A robot's forearm joins the elbow to the wrist and lets three nested wrist shafts, 38 mm over the outermost, run through it; sizes are from its front face and the shafts' axis. The wrist fits a 96 mm bore there with twenty M6 on a 153 mm circle; the elbow axis crosses 382 mm back and 35 up, with a reducer (180 mm, twelve M8 on 163) and the 5 mm seal plate under it seated 35 mm to one side and its motor (110 mm spigot, four M8 on 130) 85 mm to the other; 482 mm back, a flange with three stacked motors is held by four M8 at ±40 and ±120 mm, and a 47 mm bearing carries the outer shaft, which is located at its front end. One 6 mm dowel, 60 mm up, sets the wrist, and two, 46 mm to either side, set the flange. Two hose clamps with M8 studs stand on top, 112 and 247 mm back and 72 and 96 up; an M10x1 grease nipple on top of the elbow feeds the reducer through a 5 mm port 66 mm above the elbow axis; and a zeroing gauge hangs under the elbow on two M4, 46 mm apart, 372 mm back, 100 down and 55 to the reducer's side. The elbow gives 1.5 kN m at peak, a crash at either limit brings 24 kN from a lug that sweeps 104 to 160 mm from the elbow axis, low weight counts, and 1,000 are needed a year.

A hollow beam with a crosswise drum is a job for a cored sand casting. A356 aged to T6 keeps it light, and it is milled from four sides.

The front is a tube. At its slimmest it is about 120 mm outside and 102 inside; the elbow's full 1500 N m would give only 1500 / 81 cm³ = 19 MPa there, and a crash, with at most 24 kN × 0.132 m = 3.2 kN m, 39 MPa; A356-T6 yields at about 165 MPa. Toward the rear it grows to 276 mm high, to back the stacked motors, and ends in a 16 mm bulkhead.

The elbow's drum is 202 mm across, which leaves 9 to 10 mm round the reducer's bore. The motor's face is one square cast pad, with a screw in each corner and an unbroken face for the motor's O-ring.

One cast lug on the wrist side of the elbow serves both limits, with a rubber block on each flank. The rear bearing's seat has 1.5 mm of end room and 0.01 mm of play, so that the aluminium arm can outgrow the steel shaft, by about 0.2 mm when both warm by 40 K, without loading the shaft's front bearing.

The part in CadQuery (millimetres):

```python
"""Forearm. The origin is the wrist centre, on the shafts' axis and 288 mm in front of the front face; x runs back toward the motors, y toward the reducer's side, z up."""

import math
import cadquery as cq

FOREARM_L = 670
ELBOW_UP = 35
LIMITS = {"a3": (-130, 154)}
CENTRE = (0, 0)
ELBOW = (FOREARM_L, ELBOW_UP)
DRAFT, STOCK, LEAD = math.tan(math.radians(1.5)), 3, 0.5  # castings' slope and machining stock; lead-in chamfer
PITCH = {3: 0.5, 4: 0.7, 5: 0.8, 6: 1, 8: 1.25, 10: 1.5, 12: 1.75, 16: 2, 20: 2.5}
TIP = math.tan(math.radians(20))
JIG_TIP = 0.3
WAYS = {"+X": (1, 0, 0), "-X": (-1, 0, 0), "+Y": (0, 1, 0), "-Y": (0, -1, 0), "+Z": (0, 0, 1), "-Z": (0, 0, -1)}
FLAT_R = 6  # corners of a milled flat


def point(way, at, level):
    return cq.Vector({"X": (level, *at), "Y": (at[0], level, at[1]), "Z": (*at, level)}[way[-1]])


def spot(way, at=CENTRE, level=0):
    """A place whose z points along way."""
    return cq.Location(cq.Plane(point(way, at, level), WAYS["+Y" if way[1] == "X" else "+X"], WAYS[way]))


def polar(r, angle, at=CENTRE):
    return at[0] + r * math.cos(math.radians(angle)), at[1] + r * math.sin(math.radians(angle))


def circle(pcd, count, at=CENTRE, start=None):
    """A bolt circle; it straddles the first axis unless start is given."""
    return [polar(pcd / 2, (180 / count if start is None else start) + 360 * k / count, at) for k in range(count)]


def corners(a, b, at=CENTRE):
    return [(at[0] + i * a, at[1] + k * b) for i, k in ((1, -1), (1, 1), (-1, 1), (-1, -1))]


def oblong(a, b, r, at=CENTRE):
    return [(*p, r) for p in corners(a / 2 - r, b / 2 - r, at)]


def revolved(profile, axis="Z", at=CENTRE, rounds=()):
    """A body of revolution from (diameter, level) corners; rounds: (corner's number, radius)."""
    spots = [point(axis, (at[0] + d / 2, at[1]), level) for d, level in profile]
    face = cq.Face.makeFromWires(cq.Wire.makePolygon(spots, close=True))
    for k, r in rounds:
        face = face.fillet2D(r, [min(face.Vertices(), key=lambda v: (v.Center() - spots[k]).Length)])
    return cq.Solid.revolve(face, 360, point(axis, at, 0), point(axis, at, 1))


def holes(way, points, d, top, depth, drill, deep, tip=TIP):
    """Holes of diameter d down to depth, and of the drill's diameter down to deep."""
    profile = [(0, 2), (d, 2), (d, -depth), (drill, -depth), (drill, -deep), (0, -deep - tip * drill)]
    hole = revolved(list(dict.fromkeys(profile)))
    return cq.Compound.makeCompound([hole.moved(spot(way, p, top)) for p in points])


def drilled(way, points, d, top, depth, tip=TIP):
    return holes(way, points, d, top, depth, d, depth, tip)


def tapped(way, points, d, top, depth, through=False, pitch=None):
    pitch = pitch or PITCH[d]
    wide = depth + 0.5 * through
    return holes(way, points, d, top, wide, round(d - pitch + 0.001, 1), wide if through else depth + 2 * pitch)


def reamed(way, points, d, top, depth):
    return holes(way, points, d, top, depth, round(d - 0.2, 1), depth + 1)


def seat(way, at, d, top, floor, fit=False):
    """A turned seat; one for a fit has a lead-in chamfer."""
    deep = abs(top - floor)
    mouth = [(d + 2 * LEAD, deep + 1), (d + 2 * LEAD, deep), (d, deep - LEAD)] if fit else [(d, deep + 1)]
    return revolved([(0, deep + 1), *mouth, (d, 0), (0, 0)]).moved(spot(way, at, floor))


def flat(way, at, size, top, floor):
    """A milled flat."""
    block = cq.Workplane("XY").rect(*size).extrude(abs(top - floor) + 1).edges("|Z").fillet(FLAT_R)
    return block.val().moved(spot(way, at, floor))


def hull(circles, level=0, less=0):
    """The outline round circles (a, b, radius), listed anticlockwise."""
    rings = [(a, b, r - less) for a, b, r in circles]
    pairs = list(zip(rings, rings[1:] + rings[:1]))
    leave = [math.degrees(math.atan2(q[1] - p[1], q[0] - p[0]) - math.acos((p[2] - q[2]) / math.dist(p[:2], q[:2]))) for p, q in pairs]

    def on(ring, angle):
        return point("Y", polar(ring[2], angle, ring[:2]), level)

    edges = []
    for k, (ring, following) in enumerate(pairs):
        middle = leave[k - 1] + (leave[k] - leave[k - 1]) % 360 / 2
        edges.append(cq.Edge.makeThreePointArc(on(ring, leave[k - 1]), on(ring, middle), on(ring, leave[k])))
        edges.append(cq.Edge.makeLine(on(ring, leave[k]), on(following, leave[k])))
    return cq.Wire.assembleEdges(edges)


def pad(circles, base, top, edge):
    """A cast pad that narrows from base to top, with a rounded edge."""
    solid = cq.Solid.makeLoft([hull(circles, base), hull(circles, top, DRAFT * abs(top - base))], True)
    return solid.fillet(edge, [e for e in solid.Edges() if abs(e.Center().y - top) < 1e-4])


def sector(inner, outer, angles, base, top):
    """A piece of a ring about the elbow with rounded corners; it has these sizes at top, and widens toward base."""
    def outline(level, more):
        def arc(r):
            wider = math.degrees(more / r)
            return [point("Y", polar(r, a, ELBOW), level) for a in (min(angles) - wider, sum(angles) / 2, max(angles) + wider)]

        near, far = arc(inner - more), arc(outer + more)
        face = cq.Face.makeFromWires(cq.Wire.assembleEdges([
            cq.Edge.makeThreePointArc(*far), cq.Edge.makeLine(far[2], near[2]),
            cq.Edge.makeThreePointArc(*near[::-1]), cq.Edge.makeLine(near[0], far[0])]))
        return face.fillet2D(3 + more, face.Vertices()).outerWire()

    return cq.Solid.makeLoft([outline(base, DRAFT * abs(top - base)), outline(top, 0)], True)


def barrel(d, near, far, at, edge):
    """A joint's cast drum about y, widest on the parting y = 0."""
    return revolved([(0, near), (d + 2 * DRAFT * near, near), (d, 0), (d - 2 * DRAFT * far, far), (0, far)], "Y", at, [(1, edge), (3, 2)])


def blended(body, other, radius):
    """Two cast bodies as one, with a fillet where they meet."""
    both = body.fuse(other).Solids()[0]
    shells = [body.Shells()[0], other.Shells()[0]]

    def shared(edge):
        middle = cq.Vertex.makeVertex(*edge.positionAt(0.5).toTuple())
        return all(s.distance(middle) < 0.02 for s in shells)

    return both.fillet(radius, [e for e in both.Edges() if shared(e)])


def section(x, y0, y1, z0, z1, n, mid, slope):
    """A cast outline across x, from y0 to y1 on the parting mid and from z0 to z1 high; n: 2 an ellipse, 6 nearly square."""
    y, half, edges, count = (y0 + y1) / 2, (y1 - y0) / 2, [], 12
    for high in (z1 - mid, z0 - mid):
        lean, fine = min(slope * abs(high), 0.6 * half), []
        for k in range(401):
            t = k * math.pi / 400
            rise = math.sin(t) ** (2 / n) if 0 < k < 400 else 0
            across = y + (half - lean * rise) * math.copysign(abs(math.cos(t)) ** (2 / n), math.cos(t))
            fine.append(cq.Vector(x, across, mid + high * rise))
        run = [0]
        for a, b in zip(fine, fine[1:]):
            run.append(run[-1] + (b - a).Length)
        points = [fine[0]]
        for k in range(1, count):
            s = run[-1] * k / count
            i = sum(r <= s for r in run) - 1
            points.append(fine[i] + (fine[i + 1] - fine[i]) * ((s - run[i]) / (run[i + 1] - run[i])))
        points.append(fine[-1])
        ways = [cq.Vector(0, -lean, way * high).normalized() * (run[-1] / count) for way in (1, -1)]
        edges.append(cq.Edge.makeSpline(points, tangents=ways, parameters=list(range(count + 1)), scale=False))
    return cq.Wire.assembleEdges(edges)


def even(rows, count):
    """Rows at even steps, on curves that pass through the given ones and never overshoot them."""
    steps = [math.hypot(b[0] - a[0], max(abs(v - u) for u, v in zip(a[1:5], b[1:5]))) for a, b in zip(rows, rows[1:])]
    rates = [[(v - u) / h for u, v in zip(a, b)] for a, b, h in zip(rows, rows[1:], steps)]
    slopes = [rates[0], *([2 * p * q / (p + q) if p * q > 0 else 0 for p, q in zip(a, b)] for a, b in zip(rates, rates[1:])), rates[-1]]
    out = []
    for i in range(count):
        s, k = i * sum(steps) / (count - 1), 0
        while k < len(steps) - 1 and s > steps[k]:
            s, k = s - steps[k], k + 1
        t, h = s / steps[k], steps[k]
        out.append([(1 + 2 * t) * (1 - t) ** 2 * a + t * (1 - t) ** 2 * h * p + t * t * (3 - 2 * t) * b + t * t * (t - 1) * h * q
                    for a, b, p, q in zip(rows[k], rows[k + 1], slopes[k], slopes[k + 1])])
    return out


def skin(rows, count):
    """A smooth casting along x, parted across y, through rows (along, from, to, y from, y to, n, parting)."""
    place = cq.Location(cq.Plane.named("XZ"))
    rows = even(rows, count)
    near = [(rows[max(k - 1, 0)], rows[min(k + 1, count - 1)]) for k in range(count)]
    steep = [min(math.hypot(1, max(abs(b[1] - a[1]), abs(b[2] - a[2])) / (b[0] - a[0])), 4) for a, b in near]
    return cq.Solid.makeLoft([section(*row, DRAFT * s).moved(place) for row, s in zip(rows, steep)])


MOTOR_SPIGOT, MOTOR_PCD = 110, 130
GEAR_OD, GEAR_LENGTH, GEAR_PCD = 180, 60, 163
CASE_SCREWS = 12
GAUGE_L = 60
GAUGE_W = 16
GAUGE_PITCH = 46
STOP_INNER, STOP_OUTER, STOP_SPAN = 104, 160, 18  # radii; degrees of the block
STOP_FLOOR, STOP_TOP = 68, 87  # the levels between which they stand
OVERRUN = 1
SHELF = 0.38


def buffer_screw(back, side):
    """back: the angle of the block's back; side: 1 if the block runs anticlockwise from there."""
    return polar((STOP_INNER + STOP_OUTER) / 2, back + side * 0.25 * STOP_SPAN, ELBOW)


LINK_Y = 100
LINK_LUG3 = (276, 296)
LUG3_Y = 71
ELBOW_ZERO, ELBOW_NOTCH_R, LUG3_MIDDLE = 110, 143, sum(LINK_LUG3) / 2
ARM_FRONT, ARM_REAR, ARM_PILOT, WRIST_D, WRIST_PCD, WRIST_SCREWS = 288, 770, 96, 166, 153, 20
ELBOW_D, ELBOW_FAR, MOTOR3_Y, MOTOR3_TURN = 202, 70, -85, -45
GEAR3_Y, BULKHEAD, WRIST_DOWEL = LINK_Y - GEAR_LENGTH, ARM_REAR - 16, (0, 60)
GEAR3_SEAT = GEAR3_Y - 5
GREASE_R, GREASE_WAY, GREASE_RING, GREASE_INLET, ELBOW_TOP = 66, 5, (8, 2), (ELBOW[0], 24), ELBOW[1] + ELBOW_D / 2
GREASE_PORT = polar(GREASE_R, 90, ELBOW)
ARM_LUGS_Y = 87  # top of the cast stop lug, where the cut on the drum's face starts
ARM_ROWS = [(ARM_FRONT - 8, -83, 83, -83, 83, 2, 0), (302, -83, 83, -83, 83, 2, 0), (320, -69, 69, -69, 69, 2, 0), (342, -61, 60, -60, 60, 2, 0), (390, -60, 65, -60, 60, 2, 0),
            (465, -60, 78, -62, 62, 2.2, 0), (555, -63, 88, -65, 65, 2.5, 0), (612, -72, 104, -67, 67, 3, 0), (672, -96, 122, -67, 67, 3.5, 0),
            (735, -132, 134, -64, 64, 4, 0), (ARM_REAR + 5, -138, 138, -59, 59, 5, 0)]
ARM_ROOM = [(240, -44, 44, -44, 44, 2, 0), (310, -44, 44, -44, 44, 2, 0), (350, -51, 51, -51, 51, 2, 0), (465, -52, 70, -54, 54, 2.2, 0), (555, -55, 79, -57, 57, 2.5, 0),
            (612, -63, 94, -58, 58, 3, 0), (672, -85, 112, -58, 58, 3.3, 0), (BULKHEAD, -124, 126, -52, 52, 4, 0)]
REAR_SCREWS = corners(40, 120)
REAR_DOWELS = [(-46, 0), (46, 0)]
ARM_HOLDERS = [((400, 0), 72), ((535, 0), 96)]
BUFFERS3 = [((face + 90 - a - side * (OVERRUN + STOP_SPAN)) % 360, side) for a, face, side in zip(LIMITS["a3"], LINK_LUG3[::-1], (-1, 1))]
ELBOW_GAUGE_AXIS = polar(ELBOW_NOTCH_R, LUG3_MIDDLE + 90 - ELBOW_ZERO, ELBOW)
ELBOW_GAUGE, ELBOW_GAUGE_Z = (ELBOW_GAUGE_AXIS[0], LUG3_Y - GAUGE_W), ELBOW_GAUGE_AXIS[1] + GAUGE_W / 2
ELBOW_GAUGE_SCREWS = circle(GAUGE_PITCH, 2, ELBOW_GAUGE, 0)
FLOAT, FLOAT_PLAY = 1.5, 0.01  # the roll tube is located at its front end only: its rear bearing's outer ring slides in the bulkhead, with this end room and play
FOREARM_CUTS = [
    seat("+Y", ELBOW, ELBOW_D + 4, ARM_LUGS_Y, ELBOW_FAR), seat("+Y", ELBOW, GEAR_OD, ELBOW_FAR, GEAR3_SEAT, True),
    seat("+Y", ELBOW, 176, GEAR3_SEAT + STOCK, GEAR3_SEAT), tapped("+Y", circle(GEAR_PCD, CASE_SCREWS, ELBOW), 8, GEAR3_SEAT, 14),
    tapped("+Y", [buffer_screw(*b) for b in BUFFERS3], 6, STOP_FLOOR, 11),
    flat("+Y", (ELBOW_GAUGE[0], ELBOW_GAUGE_Z - 8), (GAUGE_L + 18, 16), ELBOW_FAR, ELBOW_GAUGE[1] - 10),
    seat("+Y", GREASE_PORT, GREASE_RING[0] + 2 * GREASE_RING[1], GEAR3_SEAT, GEAR3_SEAT - 0.8 * GREASE_RING[1]),
    drilled("+Y", [GREASE_PORT], GREASE_WAY, GEAR3_SEAT, GEAR3_SEAT - GREASE_INLET[1]),
    seat("-Y", ELBOW, 190, MOTOR3_Y - STOCK, MOTOR3_Y), seat("-Y", ELBOW, MOTOR_SPIGOT, MOTOR3_Y, MOTOR3_Y + 6, True),
    tapped("-Y", circle(MOTOR_PCD, 4, ELBOW, 45 + MOTOR3_TURN), 8, MOTOR3_Y, 15.5),
    seat("-X", CENTRE, WRIST_D + 8, ARM_FRONT - 8, ARM_FRONT), seat("-X", CENTRE, ARM_PILOT, ARM_FRONT, ARM_FRONT + 8, True),
    tapped("-X", circle(WRIST_PCD, WRIST_SCREWS), 6, ARM_FRONT, 10.5), reamed("-X", [WRIST_DOWEL], 6.02, ARM_FRONT, 8),
    flat("+X", CENTRE, (146, 286), ARM_REAR + 5, ARM_REAR), seat("+X", CENTRE, 42, ARM_REAR, BULKHEAD - 1),
    seat("+X", CENTRE, 47 + FLOAT_PLAY, ARM_REAR, ARM_REAR - 7 - FLOAT, True),
    tapped("+X", REAR_SCREWS, 8, ARM_REAR, 17), reamed("+X", REAR_DOWELS, 6, ARM_REAR, 9),
    *[flat("-Y", (at[0], z + 8), (50, 16), -18, 18) for at, z in ARM_HOLDERS]]
FOREARM_JIG_HOLES = [*[tapped("+Z", [at], 8, z, 19, True) for at, z in ARM_HOLDERS], tapped("-Z", ELBOW_GAUGE_SCREWS, 4, ELBOW_GAUGE_Z, 7.5),
                     drilled("+Z", [GREASE_INLET], GREASE_WAY + 1, ELBOW_TOP, ELBOW_TOP - GREASE_PORT[1] + 6, JIG_TIP),
                     tapped("+Z", [GREASE_INLET], 10, ELBOW_TOP, 8, pitch=1)]

casting = (
    cq.Workplane(obj=blended(skin(ARM_ROWS, 44), barrel(ELBOW_D, -78, ELBOW_FAR + STOCK, ELBOW, 22), 10))
    .union(pad([(*p, 22) for p in circle(MOTOR_PCD + 8, 4, ELBOW, 0)], -30, MOTOR3_Y - STOCK, 4))
    .union(sector(STOP_INNER - 10, STOP_OUTER + 2, [back + side * SHELF * STOP_SPAN for back, side in BUFFERS3], 20, STOP_FLOOR))
    .union(sector(STOP_INNER - 6, STOP_OUTER, [back for back, side in BUFFERS3], STOP_FLOOR - 4, STOP_TOP))
)
for at, z in ARM_HOLDERS:
    for end in (-17, 17):
        casting = casting.union(pad(oblong(34, 36, 5, (at[0], z + STOCK - 18)), 0, end, 3))
for x, y in ELBOW_GAUGE_SCREWS:
    for end in (-8, y + 10):
        casting = casting.union(pad(oblong(16, 52, 5, (x, ELBOW_GAUGE_Z - STOCK + 24)), 0, end, 2))

core = (
    cq.Workplane(obj=skin(ARM_ROOM, 20))
    .cut(revolved([(0, 12), (ELBOW_D - 8, 12), (ELBOW_D - 8, 100), (0, 100)], "Y", ELBOW))
    .cut(pad(oblong(84, 96, 12, (556, 26)), 80, 46, 4))
    .union(revolved([(0, 560), (46, 560), (46, BULKHEAD - 0.5), (36, BULKHEAD - 0.5), (36, ARM_REAR + 50), (0, ARM_REAR + 50)], "X"))
    .union(revolved([(0, -130), (98, -130), (104, -20), (104, GEAR3_SEAT + STOCK), (174, GEAR3_SEAT + STOCK), (174, ELBOW_FAR + STOCK), (171, 115), (0, 115)], "Y", ELBOW))
)

arm = casting.cut(core)
for cut in FOREARM_CUTS + FOREARM_JIG_HOLES:
    arm = arm.cut(cut, clean=False)

result = arm
```
